Enamelled 0.3 mm wire is wound by needle into the six slots of a small motor's steel stack, 20 mm long, and each slot needs insulation from the sheets' sharp edges; the 24 V winding is tested at 500 V. From the motor's axis, a slot reaches from 7.3 to 10.5 mm radius between parallel-sided teeth 2.8 mm wide, has 0.4 mm corners, and opens to the bore through a mouth 1.5 mm wide that the needle uses. End pieces overhang the slot's edge by 0.25 mm at both ends of the stack. With 5,000 motors a year, 30,000 slots must be lined.

Room in the slot is worth more than anything else, because it holds the copper. I use PET film 0.2 mm thick: it resists a cut from a sheet's edge, covers 500 V easily, and takes little from the slot. A moulded sleeve would need thicker walls over this length.

One strip lines the whole slot. It is cut with a steel-rule die and creased hot over a form, so that it keeps the slot's shape while it is slid in. It follows the back and both teeth, then folds in behind the tooth tips and ends at the mouth, leaving the full 1.5 mm for the needle.

The strip is 20 mm long, the same as the stack. The end pieces overhang by 0.25 mm, more than the film's thickness, so they keep it from creeping out without glue.

The part in CadQuery (millimetres):

```python
"""Slot liner. Polyester film, creased to the slot; it lies between the wire and the sheets' edges for the stack's whole length."""

import math
import cadquery as cq

STATOR_BORE = 13
SHEET_T = 0.5
SHEETS = 40
STACK_LEN = SHEETS * SHEET_T
TEETH, TOOTH_W, SHOE_D, SLOT_D, SLOT_MOUTH, SLOT_R = 6, 2.8, 14.6, 21, 1.5, 0.4
LINER_T = 0.2


def polar(r, angle):
    return r * math.cos(math.radians(angle)), r * math.sin(math.radians(angle))


def slot_room(inset):
    """One slot, centred on +x, with its walls moved in by inset."""
    r_out = SLOT_D / 2 - inset
    r_in = SHOE_D / 2 + inset
    wall = TOOTH_W / 2 + inset  # from the tooth's centreline
    a_out = 180 / TEETH - math.degrees(math.asin(wall / r_out))
    a_in = 180 / TEETH - math.degrees(math.asin(wall / r_in))
    return (
        cq.Workplane("XY")
        .moveTo(*polar(r_in, -a_in))
        .lineTo(*polar(r_out, -a_out))
        .threePointArc((r_out, 0), polar(r_out, a_out))
        .lineTo(*polar(r_in, a_in))
        .threePointArc((r_in, 0), polar(r_in, -a_in))
        .close()
        .extrude(STACK_LEN)
        .edges("|Z")
        .fillet(SLOT_R - inset)
    )


def slot_section(inset=0):
    """The slot with its mouth, which opens to the bore."""
    mouth = (
        cq.Workplane("XY")
        .center(STATOR_BORE / 2, 0)
        .rect(SHOE_D - STATOR_BORE + 0.8, SLOT_MOUTH)
        .extrude(STACK_LEN)
    )
    return slot_room(inset).union(mouth)


liner = slot_room(0).cut(slot_section(LINER_T))

result = liner
```
